Each of twelve colours has a small valve for PVC paste at 0.5 MPa, and this is its body; 1,440 a year. Heights count from the underside, on the valve's axis. From below a nozzle with an M14 x 1 thread presses a seat ring, 12.9 mm across, up against the body at height 10. A 4 mm stem runs through, sealed by an O-ring 4 x 1.5 that a brass guide holds down at height 20; the guide's spigot is 11 mm, and its 18.8 mm flange rests at 26. An air cylinder with an M20 x 1 thread screws in from above and clamps that flange. Behind, a slide table begins at height 20 and has M3 threads at height 22.5, 10 mm either side. The M5 paste fitting, 12.7 mm over its corners, also comes from behind. Neighbouring valves close up to 30 mm pitch. Plasticiser wets the inside.

Nearly every surface is a bore or thread on one axis, so a casting would still need all the machining. I mill the body from 6061-T6 plate and anodise it. It is 28 mm square, which leaves 2 mm between valves at 30 mm pitch and 4 mm of wall round the M20 thread, and 34 mm high.

From below, a 14 mm thread 6.6 mm deep leads into a 13 mm bore that ends at height 10, where the seat ring is pressed. Above it a 5 mm bore surrounds the stem as the paste chamber, up to 16.5. A 1.5 mm web with a 4.2 mm hole backs the O-ring, whose 6.5 mm gland squeezes it about 15 %. Then come the 11 mm guide bore with a lead-in and the cylinder thread, 6.3 mm deep.

The paste port is at height 13.5. The fitting's corners then reach 19.9 at most, just under the slide table.

Two M3 screws pass from the front at height 22.5, between guide bore and side wall, with heads sunk 3 mm.

The model, in build123d:

```python
"""Valve block. Paste enters from behind, round the stem, and leaves past the seat below."""

from build123d import *

UP = (0, 0, 1)
DOWN = (0, 0, -1)
FRONT = (0, -1, 0)
BACK = (0, 1, 0)
CUT = Mode.SUBTRACT


def pair(half, middle=0):
    return (middle - half, middle + half)


def grid(xs, ys, zs):
    xs, ys, zs = [v if isinstance(v, (list, tuple)) else [v] for v in (xs, ys, zs)]
    return [(x, y, z) for x in xs for y in ys for z in zs]


PITCH = {3: 0.5, 4: 0.7, 5: 0.8, 6: 1, 8: 1.25, 10: 1.5, 16: 2}
CLEAR = {3: 3.4, 4: 4.5, 5: 5.5, 6: 6.6, 8: 9, 10: 11}
COUNTERBORE = {3: 6, 4: 8, 5: 10, 6: 11}
FINE = 1  # pitch of the threads for the nozzle and the air cylinder
LEAD_IN = 0.5
VALVE_W = 28
VALVE_H = 34
VALVE_HOLES = grid(pair(10), -VALVE_W / 2, 22.5)
STEM_D = 4
SEAT_D = 5
SEAT_Z = (7.5, 10)
PASTE_Z = 13.5
GLAND_D, GLAND_Z, GUIDE_D, GUIDE_Z = 6.5, 18, 11, (20, 26, 28, 29.5)  # spigot, flange and pilot of the guide
CYLINDER_D = 20
CYLINDER_TAP = 6.3
NOZZLE_THREAD = 14
NOZZLE_TAP = 6.6


def rods(d, spots, way, length, mode=Mode.ADD):
    with Locations(*[Plane(spot, z_dir=way) for spot in spots]):
        Cylinder(d / 2, length, align=(Align.CENTER, Align.CENTER, Align.MIN), mode=mode)


def holes(d, spots, way, depth):
    rods(d, spots, way, depth, CUT)


def countersinks(d, spots, way, hole):
    """Cones from d at the face down to the hole."""
    with Locations(*[Plane(spot, z_dir=way) for spot in spots]):
        Cone(d / 2, hole / 2, (d - hole) / 2, align=(Align.CENTER, Align.CENTER, Align.MIN), mode=CUT)


def seats(d, spots, way, depth):
    """Bores with a lead-in."""
    holes(d, spots, way, depth)
    countersinks(d + 2 * LEAD_IN, spots, way, d)


def counterbored(size, spots, way, depth, sink=None):
    holes(CLEAR[size], spots, way, depth)
    holes(COUNTERBORE[size], spots, way, sink or size + 0.5)


def raise_from(plane, sketch, span, mode=Mode.ADD):
    """Extrudes a sketch between two heights over a plane."""
    extrude(plane.offset(min(span)) * sketch, amount=max(span) - min(span), dir=plane.z_dir, mode=mode)


def pad(plane, size, radius, span, at=((0, 0),), mode=Mode.ADD):
    """Rounded rectangles, extruded."""
    with BuildSketch() as outline:
        with Locations(*[spot[:2] for spot in at]):
            RectangleRounded(size[0], size[1], radius)
    raise_from(plane, outline.sketch, span, mode)


spigot, flange = GUIDE_Z[:2]
with BuildPart() as body:
    pad(Plane.XY, (VALVE_W, VALVE_W), 2, (0, VALVE_H))
    holes(NOZZLE_THREAD, [(0, 0, 0)], UP, NOZZLE_TAP)
    holes(NOZZLE_THREAD - FINE, [(0, 0, 0)], UP, SEAT_Z[1])
    holes(SEAT_D, [(0, 0, 0)], UP, GLAND_Z - 1.5)
    holes(STEM_D + 0.2, [(0, 0, 0)], UP, VALVE_H)
    holes(GLAND_D, [(0, 0, GLAND_Z)], UP, spigot - GLAND_Z)
    seats(GUIDE_D, [(0, 0, flange)], DOWN, flange - spigot)
    holes(CYLINDER_D - FINE, [(0, 0, VALVE_H)], DOWN, VALVE_H - flange)
    holes(CYLINDER_D, [(0, 0, VALVE_H)], DOWN, CYLINDER_TAP)
    holes(5, [(0, VALVE_W / 2, PASTE_Z)], FRONT, 6)
    holes(5 - PITCH[5], [(0, VALVE_W / 2, PASTE_Z)], FRONT, VALVE_W / 2 - 1)
    counterbored(3, VALVE_HOLES, BACK, VALVE_W, 3)

result = body.part
```
